- The part a finger holds on the wire handle of a small plug-in module; its colour also tells the module's wavelength.
- Datum: the middle of the handle's top bar, on the wire's axis.
- Wire: 1.0 mm thick. Two ends meet here with a 0.6 mm gap, each tip 0.1 mm off the axis both upward and rearward. The bar turns into the legs 6.3 mm to each side, with a bend radius of 1.2 mm.
- Detent: as the handle shuts, the sleeve rides over a rounded ridge, radius 0.6 mm and 2.8 mm long, whose axis passes 1.45 mm from the wire's axis. The wire should spring by 0.25 mm.
- Pull up to 12.5 N; it must not turn or slide on the wire.
- 0 to 70 °C, bare hands.
- 200,000 a year.

PA6 moulded over the wire joins both ends in one step and needs no adhesive. It is tough enough to click over a metal ridge repeatedly, and it can be coloured yellow.

The ridge sets the underside: 1.45 + 0.25 − 0.6 = 1.1 mm, so the belly is a half round of 1.1 mm radius that slides over without an edge to catch. The upper half is square with 0.5 mm corners, which gives a fingertip more to hold than a round bar.

At 2.2 mm across, the wall over the 1.0 mm wire is 0.6 mm, and about 0.5 mm where the tips stand off the axis. Those offset tips lock the sleeve against turning, and plastic in the gap between them locks it against sliding.

The length of 10.6 mm covers all the straight wire and ends 0.2 mm into the bends. The mould parts through the wire, so there is no undercut.

The part in CadQuery (millimetres):

```python
"""Grip sleeve. Moulded over both ends of the bail's wire. Its round belly rides over the nose's ridge."""

from math import radians, tan
import cadquery as cq

NOSE_X = -7.6
SCOOP_AT, SCOOP_R = (-7.9, 8.3), 1.9
WIRE = 1.0
WIRE_R = 1.2
LEAN = 2
BAIL_Y, BAIL_TOP, KNEE_Z = 6.3, (-4.5, 9.6), 8.4
GRIP_L, GRIP_W, GRIP_R = 10.6, 2.2, 0.5
TIP_Y, TIP_SKEW = 0.3, 0.1  # the wire's ends stand out of line, so that the grip can't turn


def bail_in_grip():
    """The bail's two ends as they lie in the grip's mould, each from its tip round to the knee. The legs lean."""
    tip = cq.Vector(TIP_SKEW, TIP_Y, TIP_SKEW)
    corner = cq.Vector(0, BAIL_Y, 0)
    knee = cq.Vector(
        NOSE_X - WIRE / 2 - BAIL_TOP[0] + (KNEE_Z - SCOOP_AT[1] + SCOOP_R) * tan(radians(LEAN)),
        BAIL_Y,
        KNEE_Z - BAIL_TOP[1],
    )
    path = cq.Wire.makePolygon([tip, corner, knee]).fillet(WIRE_R)
    end = cq.Workplane(cq.Plane(origin=tip, normal=corner - tip)).circle(WIRE / 2).sweep(path)
    return end.mirror("XZ", union=True)


half = GRIP_W / 2
grip = (
    cq.Workplane("XZ")
    .moveTo(-half, 0)
    .threePointArc((0, -half), (half, 0))
    .lineTo(half, half - GRIP_R)
    .tangentArcPoint((half - GRIP_R, half), relative=False)
    .lineTo(GRIP_R - half, half)
    .tangentArcPoint((-half, half - GRIP_R), relative=False)
    .close()
    .extrude(GRIP_L / 2, both=True)
    .cut(bail_in_grip())
)

result = grip
```
